The hub of a robot's hollow lower arm is open on its outer side, so that the reducer's screws can be reached. Close it, and bring compressed air in through the same piece. All positions are from the hub's centre, with the arm upright.

- Opening: 152 mm across. Round it runs a flat, machined iron rim out to 200 mm, which may be drilled and tapped.
- A bulkhead union for 10 mm hose, thread M16 × 1, 19 mm hexagon on both sides, stands 52 mm to the rear and 30 mm up. The hose tugs at it as the arm moves.
- Weld spatter, dust and the odd knock. The oil is sealed further in.
- It comes off only for work on the reducer.
- 300 a year.

Nothing here needs depth, so it is a flat disc, laser-cut from 1.9 mm DC01, tumbled to take off the sharp edges and powder-coated. Pressing or spinning a dished cover would need a tool for no gain at 300 a year.

The disc is 184 mm across. It laps the rim by 16 mm and stays 8 mm inside the rim's edge, where a knock would otherwise catch it. Six M4 button screws on a 168 mm circle hold it down, in the middle of the lap.

A 16.5 mm hole takes the union. At 60 mm from the centre, its inside nut still clears the edge of the opening by about 5 mm. Steel of this gauge carries the pull of the hose without a backing plate.

There is no gasket: the cover keeps out dust and spatter, and has no oil to hold.

CAD program (CadQuery, mm):

```python
"""Shoulder cover, drawn lying flat: from the hub's centre, X is forward, Y is up the arm and Z is outward from the rim's face."""

import cadquery as cq

CLEARANCE = {3: 3.4, 4: 4.5, 5: 5.5, 6: 6.6, 8: 9, 10: 11, 12: 13.5, 16: 18.5}
THIN = 1.9
HUB_COVER_D = 184
HUB_AIR_AT = (-52, 30)


def make_shoulder_cover():
    return (
        cq.Workplane("XY")
        .circle(HUB_COVER_D / 2)
        .extrude(THIN)
        .faces(">Z")
        .workplane(origin=(0, 0, THIN))
        .polarArray((HUB_COVER_D - 16) / 2, 0, 360, 6)
        .hole(CLEARANCE[4])
        .faces(">Z")
        .workplane(origin=(0, 0, THIN))
        .pushPoints([HUB_AIR_AT])
        .hole(16.5)
    )


result = make_shoulder_cover()
```
